In a small servo, this wheel takes the drive from the motor's steel pinion: ten teeth of module 0.3, profile shift +0.4, thinned by 0.005 mm, 8.25 mm away. It must turn 4.5 times slower than the pinion, at about 2,500 rpm, with 0.06 N·m at stall and 0.06 mm of backlash, and it is carried by a second steel pinion whose turned-down tooth lands measure 4.03 mm across. Counting heights from that carrier's lower end, the lands run from 0 to 1.2 mm and end at a shoulder, the motor pinion spans −0.85 to 1.35, a fixed floor lies at −0.15 and another gear turns above 1.45; the room round the wheel is 14.2 mm wide, it is greased, and the yearly need is 50,000.

This is the fastest wheel in the train and carries the least torque, so it can be light: 7075-T6, turned, reamed and hobbed. It stays bare, because a hard oxide would lap the steel pinion at this speed.

The ratio gives 45 teeth. A shift of −0.4 cancels the pinion's +0.4, so the pair runs at its standard centres of 8.25 mm, and the wheel measures 13.86 mm over its tips. Its teeth are thinned by 0.055 mm, which with the pinion's 0.005 makes up the backlash.

The face is 1.1 mm wide. With the top against the shoulder, the underside stays 0.25 mm clear of the floor. The tooth force is 0.0145 / 0.0015 = 9.7 N, or roughly 100 MPa at the roots with a form factor of 0.28, a fifth of what the alloy bears. The 4.0 mm bore is 0.03 mm tight on the lands, with a 0.15 mm chamfer where they enter.

The part in build123d (millimetres):

```python
"""First wheel. Its underside lies on z = 0, which is 0.1 above the carrier's lower end."""

import math
from collections import namedtuple
from build123d import *

LEAD_IN, EDGE_BREAK = 0.3, 0.15  # the chamfer that guides a fit together, and the one on its mate
Gear = namedtuple("Gear", "teeth module shift thinning face z")
PRESSURE_ANGLE = 20
FIRST_WHEEL = Gear(45, 0.3, -0.4, 0.055, 1.1, 27.15)
FIRST_BORE = 4.0


def tip_d(gear):
    return gear.module * (gear.teeth + 2 + 2 * gear.shift)


def root_d(gear):
    return gear.module * (gear.teeth - 2.5 + 2 * gear.shift)


def polar(r, angle):
    return r * math.cos(angle), r * math.sin(angle)


def teeth(gear):
    """The outline of a spur gear, with one tooth on +x."""
    angle = math.radians(PRESSURE_ANGLE)
    tip, root, base = tip_d(gear) / 2, root_d(gear) / 2, gear.module * gear.teeth / 2 * math.cos(angle)
    thick = gear.module * (math.pi / 2 + 2 * gear.shift * math.tan(angle)) - gear.thinning
    involute = lambda a: math.tan(a) - a
    half = lambda r: thick / (gear.module * gear.teeth) + involute(angle) - involute(math.acos(min(base / r, 1)))
    foot = root + 0.25 * gear.module  # the root is rounded below this
    radii = [foot + (tip - foot) * k / 4 for k in range(5)]
    pitch = 2 * math.pi / gear.teeth
    with BuildSketch() as sketch:
        with BuildLine():
            for k in range(gear.teeth):
                mid = k * pitch
                Spline([polar(r, mid - half(r)) for r in radii])
                ThreePointArc([polar(tip, mid + a) for a in (-half(tip), 0, half(tip))])
                Spline([polar(r, mid + half(r)) for r in reversed(radii)])
                ThreePointArc(polar(foot, mid + half(foot)), polar(root, mid + pitch / 2), polar(foot, mid + pitch - half(foot)))
        make_face()
    return sketch.sketch


def turned(*points):
    """The half section of a turned shape, from (diameter, z) points."""
    with BuildSketch(Plane.XZ) as sketch:
        with BuildLine():
            Polyline([(d / 2, z) for d, z in points], close=True)
        make_face()
    return sketch.sketch


def bore(d, mouth, end, lead=LEAD_IN):
    """The half section of a bore with a lead-in at its mouth."""
    return turned((0, mouth), (d + 2 * lead, mouth), (d, mouth + math.copysign(lead, end - mouth)), (d, end), (0, end))


def sink(section, x=0, y=0):
    """Cuts a round hole of that half section about an upright axis."""
    return revolve(Pos(x, y) * section, Axis((x, y, 0), (0, 0, 1)), mode=Mode.SUBTRACT)


with BuildPart() as wheel:
    extrude(teeth(FIRST_WHEEL), FIRST_WHEEL.face)
    sink(bore(FIRST_BORE, FIRST_WHEEL.face, 0, EDGE_BREAK))

result = wheel.part
```
